Two toothed belts in a robot's wrist run dry under a screwed-on side cover. This part seals the joint between cover and housing against metal dust and splashed water.

- Both rims follow two half circles, 255 mm apart, joined by straight sides. The rims reach from 40 to 53 mm from the line between the two centres.
- From the front centre, x forward and z up: M4 screws at x = −25, −95, −165 and −235 with z = ±46, and at x = 46 and −301 with z = 0.
- Locating pins of 4 mm at (−60, 46) and (−200, −46).
- When the screws are tight, the rims are 1.6 mm apart.
- Gear oil may seep to the joint from next door.
- The cover comes off at each belt change.
- 400 a year.

Oil at the joint rules out rubbers that swell in it, so the gasket is NBR. It is cut from 2 mm sheet. In a gap of 1.6 mm that is squeezed by a fifth, enough to follow milled faces.

It covers the full 13 mm of the rims. The screws and pins go through it, which holds it in place while the cover is fitted. All twelve holes are 4.5 mm. They leave 3.7 mm of rubber toward the belts and 4.7 mm toward the outside, so the seal is unbroken on both sides of each hole.

Laser cutting needs no tool for the long outline, and 400 a year would hardly repay one. The two pins are at different places along the cover, so the gasket can't go on with the wrong face up. They don't tell its ends apart: turned end for end, it also drops over both pins, but lies 5 mm too far back, and the holes at its two ends miss their screws by 5 mm. The fitter lines up the pins' holes first, and then checks that both end holes lie over their threads before the cover goes on.

CAD program (OpenSCAD, mm):

```openscad
// Cover gasket, drawn flat from the front centre: x is forward, y is the brief's z (up),
// and the thickness runs along z, from the housing to the cover.

$fn = 192;
eps = 0.01;

CLEAR_M4 = 4.5;
GASKET_T = 2;
CROSS_X = -255;  // x of the A5 belt's rear pulley; also the rims' rear centre
CASE_R = 53;
CASE_ROOM_R = 40;
COVER_SCREWS = [
    for (x = [-235, -165, -95, -25], z = [-46, 46]) [x, z],
    [46, 0],
    [CROSS_X - 46, 0]
];
COVER_PINS = [[-60, 46], [-200, -46]];

module case_outline(r) {
    hull()
        for (x = [0, CROSS_X])
            translate([x, 0])
                circle(r);
}

// Keeps dust and water out of the wrist's belt case
module gasket() {
    difference() {
        linear_extrude(GASKET_T)
            case_outline(CASE_R);

        translate([0, 0, -eps])
            linear_extrude(GASKET_T + 2 * eps) {
                case_outline(CASE_ROOM_R);
                for (p = concat(COVER_SCREWS, COVER_PINS))
                    translate(p)
                        circle(d = CLEAR_M4);
            }
    }
}

gasket();
```
